Three places in a small electric cart need a cross member between two parallel tubes whose inner faces stand 270 mm apart. One piece should serve all three, 1,200 a year.
- Front of the seat frame: two tapped bosses are welded to its front face, 55 mm each side of the middle. The seat hangs on their ends, 39 mm ahead of the piece's axis.
- Rear of the seat frame: two bosses stand on its top face, 86 mm each side of the middle.
- Rear swing arm: it keeps the two arms parallel against a side force of 800 N.
- The tubes it joins are 30 mm wide; those of the seat frame are also 30 mm high.
- Worst load: all riders' weight on the front bosses, doubled by a bump, 3,600 N down.
- It is welded in place and lives outdoors under the bodywork.

The front place decides the section, because the load there both bends and twists the piece. A closed tube resists twisting far better than an angle or a channel, and a square one gives flat seats for bosses on any side.

I take 30 × 30 × 2 mm, which lies flush with the seat frame's tubes. Each boss carries 1,800 N at 80 mm from the end: 144 N m, or 77 MPa on a section modulus of 1,870 mm³, rounded corners allowed for. The overhang of 39 mm adds 140 N m of twist, half to each end, which is about 22 MPa of shear. S355 carries this easily.

Both ends are sawn square at 270 mm, so the piece has no hand and no right way up. The bosses are welded on afterwards, which lets the same cut length go into all three places.

The model, in build123d:

```python
"""Brace, drawn in its front place on the cart: x runs across from its middle, y rearward and z up. Its axis lies at y = 612, z = 445."""

import math
from functools import cache
from build123d import *

def sind(angle):
    return math.sin(math.radians(angle))


def cosd(angle):
    return math.cos(math.radians(angle))


def tand(angle):
    return math.tan(math.radians(angle))


X, Y, Z = Vector(1, 0, 0), Vector(0, 1, 0), Vector(0, 0, 1)
SIDES = (1, -1)  # the rider's left, then right
WHEELBASE = 1100
TYRE_R = 130
RAIL = (30, 40)
SQUARE = (30, 30)
TUBE_WALL = 2
TUBE_R = 3
SLEEVE_D = 12
FRAME_TOP, PAN = 170, 2
RAIL_X, RAIL_Z, NOSE_Y = 105, FRAME_TOP - 20, -214
CROSS_Y, REAR_BEAM_Y, BEAM_X = (-130, 300, 640), 870, 286
PAN_TOP = FRAME_TOP + PAN
BAY_X, BAY_Z, BAY_Y = 150, 445, (612, 1110)  # top rails of the battery bay, and their cross tubes
POST_BEAM, POST_Y, POST_BEAM_Z, HANGER_LEAN = (40, 40), 1150, 330, 28
TAIL_X, TAIL_Z, TAIL_Y = 186, 195, 1300
STAY = Vector(0, POST_Y - 20 - REAR_BEAM_Y - 15, POST_BEAM_Z - RAIL_Z)  # from the back of the rear beam to the post beam
SIDE_RAIL = [(256, 255), (222, 495), (296, 590), (296, 955)]
SIDE_RAIL_SIZE = (20, 40)
SIDE_RAIL_SKEW = math.degrees(math.atan2(SIDE_RAIL[0][0] - SIDE_RAIL[1][0], SIDE_RAIL[1][1] - SIDE_RAIL[0][1]))
STUB = SIDE_RAIL[0][0] - ((CROSS_Y[1] - SIDE_RAIL[0][1]) * sind(SIDE_RAIL_SKEW) + 10) / cosd(SIDE_RAIL_SKEW) - RAIL_X - 15
END_CAP, WEEP_D, WEEP_AT = 2, 6, 24  # the cross members' ends are capped, and drilled to drain
KINGPIN_X = 190
YOKE_T = 8
YOKE_REACH = 31
AXLE_BEAM_X = KINGPIN_X - YOKE_REACH - YOKE_T
ARM_T = 6
PIVOT_Y = 915
ARM_NOSE = 22
PIVOT_SLEEVE = (25, 20, 32)
AXLE_BOSS = 44
ARM_END = WHEELBASE - AXLE_BOSS / 2 - ARM_T
STRIP = (420, 56, 4)
HOOP_X = 162
SEAT_D = 25
SEAT_X = 114
WING = (70, 20)
WING_AT = 204
STRUT_X = 262
STRUT_LEAN = 30
STRUT_KNEE = 247
POST_X = 228
SOCKET_D = 50


def at(origin, z=Z, x=None):
    """A place, by its origin and the way of its axis."""
    return Plane(origin, x_dir=x, z_dir=z).location


COPE_PLAY, SOCKET_COPE, WING_COPE = 0.1, 17.5, 9.8  # a coped tube is sawn so far from the axis of the round that it meets
REAR_BEAM, OUTRIGGER, FRONT_OUTRIGGER = 2 * (BEAM_X - END_CAP), BEAM_X - END_CAP - RAIL_X - 15, STUB - END_CAP / cosd(SIDE_RAIL_SKEW)
BOX_TUBES = {  # section, length, mitre of the far end, cross holes (diameter, along the tube)
    "Main rail": (RAIL, REAR_BEAM_Y - 15 - NOSE_Y + 20, 0, []),
    "Cross tube": (RAIL, 2 * RAIL_X - 30, 0, []),
    "Rear beam": (RAIL, REAR_BEAM, 0, [(WEEP_D, z) for z in (WEEP_AT, REAR_BEAM - WEEP_AT)]),
    "Outrigger": (RAIL, OUTRIGGER, 0, [(WEEP_D, OUTRIGGER - WEEP_AT)]),
    "Front outrigger": (RAIL, FRONT_OUTRIGGER, -SIDE_RAIL_SKEW, [(WEEP_D, FRONT_OUTRIGGER - WEEP_AT)]),
    "Step rail": (SIDE_RAIL_SIZE, CROSS_Y[2] - CROSS_Y[1] - 30, 0, []),
    "Rear step rail": (SIDE_RAIL_SIZE, REAR_BEAM_Y - CROSS_Y[2] - 30, 0, []),
    "Axle beam": (RAIL, 2 * AXLE_BEAM_X, 0, []),
    "Nose tube": ((40, 20), STRIP[0], 0, [(SLEEVE_D, STRIP[0] / 2 + s * x) for x in (HOOP_X, TAIL_X) for s in SIDES]),
    "Upright": (SQUARE, BAY_Z - 15 - PAN_TOP, 0, []),
    "Top rail": (SQUARE, BAY_Y[1] - BAY_Y[0] + 30, 0, []),
    "Brace": (SQUARE, 2 * BAY_X - 30, 0, []),
    "Hanger": (SQUARE, (BAY_Z - 15 - POST_BEAM_Z - 20) / cosd(HANGER_LEAN), HANGER_LEAN, []),
    "Rear stay": (SQUARE, STAY.length, STAY.get_angle(Y), []),
    "Post beam": (POST_BEAM, 2 * (POST_X - SOCKET_COPE), 0, []),
    "Tail hanger": (SQUARE, POST_BEAM_Z - 20 - TAIL_Z - 15, 0, []),
    "Tail tube": (SQUARE, TAIL_Y - POST_Y + 35, 0, [(SLEEVE_D, TAIL_Y - POST_Y + 15)]),
    "Trailing arm": (RAIL[::-1], ARM_END - PIVOT_Y + ARM_NOSE, 0, [(PIVOT_SLEEVE[0], ARM_NOSE)]),
    "Wing": (WING, STRUT_X - (STRUT_KNEE - WING_AT) * tand(STRUT_LEAN) - SEAT_X - WING_COPE, STRUT_LEAN, [])}
FOOT_MITRES = {name: BOX_TUBES[name][2] for name in ("Hanger", "Rear stay")}
COPES = {"Post beam": [(SOCKET_D, z - SOCKET_COPE) for z in (0, 2 * POST_X)], "Wing": [(SEAT_D, -WING_COPE)]}  # the round's diameter, along the tube


@cache
def make_box_tube(name):
    (wide, high), length, mitre, holes = BOX_TUBES[name]
    with BuildPart() as tube:
        with BuildSketch(Plane.XY.offset(-wide)):
            RectangleRounded(wide, high, TUBE_R)
            RectangleRounded(wide - 2 * TUBE_WALL, high - 2 * TUBE_WALL, TUBE_R - TUBE_WALL, mode=Mode.SUBTRACT)
        extrude(amount=length + 2 * wide)
        split(bisect_by=Plane.XY.rotated((0, -FOOT_MITRES.get(name, 0), 0)))
        split(bisect_by=Plane((0, 0, length), z_dir=(-sind(mitre), 0, cosd(mitre))), keep=Keep.BOTTOM)
        for d, z in holes:
            with Locations(at((0, 0, z), Y)):
                Hole(d / 2)
        for d, z in COPES.get(name, ()):
            with Locations(at((0, 0, z), X)):
                Hole(d / 2 + COPE_PLAY)
    return tube.part


def placed(piece, *places):
    return [place * piece for place in places]


def tubes(name, *places):
    return placed(make_box_tube(name), *places)


result = [*tubes('Brace', *(at((15 - BAY_X, y, z), X, Y) for y, z in ((BAY_Y[0], BAY_Z), (BAY_Y[1], BAY_Z), (PIVOT_Y + 65, TYRE_R))))][0]
```
